A viscometer head stays at its height because nylon washers drag on the lifting pinion. This part presses them together, sets the drag and carries the knob end of the pinion shaft. Distances are from the outer face of the aluminium carriage that it enters.
- Carriage: M14 × 1 thread, 7 mm deep.
- Washer: 6.4 × 12 mm, its face 5.4 mm inside when the force is right.
- Force: 146 N, from three disc springs in series that give 0.9 mm in all. It is set at assembly, and wear of the washers must be taken up later.
- An M3 screw with a nylon tip locks the setting from the side, 3.4 mm inside.
- Shaft: 5.92 mm, nickel-plated steel, turning by hand. It presses sideways with up to 190 N if the knob is forced.
- The knob starts 8 mm outside.
- 1,500 a year.

The part is a screw and a bearing at once, and a steel shaft turns in it. Brass C360 suits both and cuts quickly on the lathe. It is nickel plated on the outside only. The bore is plugged during plating and stays bare brass, because the shaft is nickel plated too and nickel galls on nickel.

The 6 mm bore runs the full 12.4 mm length, so a forced knob loads it with only 190 / (12.4 × 5.92) = 2.6 MPa. The inner end is 12.6 mm across and backs the whole 12 mm washer.

With a pitch of 1 mm, 0.9 of a turn from first contact gives the 146 N, which is easy to set by hand. The head of the gland then stands 0.8 mm off the carriage. That gap is left on purpose: if the head seated, worn washers could not be tightened again. The lock screw still meets thread when the gap is used up.

The head is 16 mm across and 6.2 mm long, with two flats 14 mm apart for a spanner. It ends 7 mm outside the carriage, 1 mm short of the knob. A 1.5 mm relief lets the thread run out under the head.

The model, in FreeCAD:

```python
"""Gland. Z = 0 is the underside of its head, 0.8 mm outside the carriage's face, and Z points outward to the knob."""

import FreeCAD as App
import Part
from FreeCAD import Vector

CARRIAGE_X = (-11, 28)
PINION_W = 8
JOURNAL_D = 6
WASHER_T = 1.6
GLAND_THREAD = 14
GLAND_RELIEF = (12.6, 1.5)
GLAND_D = 16
GLAND_L = 6.2
GLAND_AF = 14
GLAND_GAP = 0.8
WASHER_X = PINION_W / 2 + WASHER_T
GLAND_X = CARRIAGE_X[0] - GLAND_GAP


def turned(*outline):
    """Revolves an outline of (diameter, z) points into a solid."""
    points = [Vector(d / 2, 0, z) for d, z in outline]
    face = Part.Face(Part.makePolygon(points + points[:1]))
    return face.revolve(Vector(0, 0, 0), Vector(0, 0, 1), 360)


d, end, (core, relief) = GLAND_THREAD, GLAND_X + WASHER_X, GLAND_RELIEF
gland = turned((0, end), (core, end), (d, end + 0.7), (d, -relief), (core, -relief), (core, 0), (GLAND_D, 0), (GLAND_D, GLAND_L - 0.5), (GLAND_D - 1, GLAND_L), (0, GLAND_L))
gland = gland.cut(Part.makeCylinder(JOURNAL_D / 2, GLAND_L - end + 2, Vector(0, 0, end - 1)))
for x in (-GLAND_AF / 2 - GLAND_D, GLAND_AF / 2):
    gland = gland.cut(Part.makeBox(GLAND_D, GLAND_D, GLAND_L, Vector(x, -GLAND_D / 2, 0)))

result = gland.removeSplitter()
Part.show(result)
```
